A spring probe carries a battery cell's current through a painted steel rail. The part wanted here fixes the probe's brass barrel in the rail, insulates it, and keeps the spring-loaded plunger in. Heights count from the rail's top face.

- Rail: 1.5 thick, hole 12.6.
- Barrel: thread M10 x 0.75, its top end at 6.5. A nut and an insulating washer pull it down from below the rail.
- Plunger: a piston of 7.74 rises inside the barrel and must stop at 6.5. Above it a shaft of 6.5 passes out and slides 9 down.
- The cell's end comes down to 11.5.
- Loads: about 5 N from the plunger at rest, up to 12 N pulling the barrel down.
- At least 1 mm between barrel and steel.
- Diameter up to 20.
- Must unscrew for service.
- 24,000 a year.

Insulation, thread and end stop can be one moulding, and 24,000 a year pays for a mould with an unscrewing core. Polycarbonate insulates and is tough enough for a thread that is undone at service.

A collar that is round all over would turn with the unscrewing core instead of coming off it, and a spanner would find no hold at service. So the flange has two opposite flats, 15 mm apart, through its full thickness; at the flats it still reaches 1.2 mm past the edge of the rail's hole.

The M10 x 0.75 thread runs up to a ceiling at 6.5 mm, which meets the barrel's end and so sets its height. The ceiling is 2 mm thick with a 6.7 mm opening. The shaft passes with 0.1 a side, while the 7.74 piston catches about 0.5 mm all round.

A 16.5 mm flange, 2.2 thick, rests on the rail. Below it a 12.2 mm spigot centres the collar and puts 1.1 mm of plastic between barrel and steel. The spigot is 1.3 long, less than the sheet, so the washer below clamps the rail and not the spigot.

The outside tapers from 14 to 13.2 mm, which gives draft and keeps the wall near 2 mm. The top at 8.5 stays 3 mm below the lowest cell.

The part in CadQuery (millimetres):

```python
"""Probe collar."""

import cadquery as cq

PROBE_THREAD = 10
COLLAR_FLANGE, COLLAR_FLANGE_T = 16.5, 2.2
COLLAR_FLATS = 15  # across the flange's two flats
COLLAR_D, COLLAR_TOP_D, COLLAR_TOP = 14, 13.2, 8.5
COLLAR_SPIGOT = 12.2
COLLAR_SPIGOT_L = 1.3
PLUNGER_D = 6.5
BARREL_TOP = 6.5


def half_section(*corners):
    """The half section of a round piece, from (diameter, height) corners."""
    return cq.Workplane("XZ").polyline([(d / 2, z) for d, z in corners]).close()


def rims(*places):
    """An edge filter for the circular rims at the given (diameter, height) places."""
    return lambda e: e.geomType() == "CIRCLE" and any(
        abs(e.radius() - d / 2) < 1e-3 and abs(e.Center().z - z) < 1e-3 for d, z in places)


bore = PLUNGER_D + 0.2
collar = half_section(
    (PROBE_THREAD, -COLLAR_SPIGOT_L), (COLLAR_SPIGOT, -COLLAR_SPIGOT_L), (COLLAR_SPIGOT, 0), (COLLAR_FLANGE, 0),
    (COLLAR_FLANGE - 0.1, COLLAR_FLANGE_T), (COLLAR_D, COLLAR_FLANGE_T), (COLLAR_TOP_D, COLLAR_TOP),
    (bore, COLLAR_TOP), (bore, BARREL_TOP), (PROBE_THREAD, BARREL_TOP),
).revolve(360, (0, 0, 0), (0, 1, 0))

collar = collar.edges().filter(rims(
    (COLLAR_D, COLLAR_FLANGE_T), (COLLAR_FLANGE - 0.1, COLLAR_FLANGE_T), (COLLAR_TOP_D, COLLAR_TOP))).fillet(0.6)
collar = collar.edges().filter(rims((PROBE_THREAD, BARREL_TOP))).fillet(0.4)
collar = collar.edges().filter(rims((COLLAR_SPIGOT, 0))).fillet(0.2)

# the flats hold the collar while the mould's core unscrews, and take a spanner at service
collar = collar.intersect(cq.Workplane("XY").box(COLLAR_FLATS, 2 * COLLAR_FLANGE, 2 * COLLAR_FLANGE))

result = collar
```
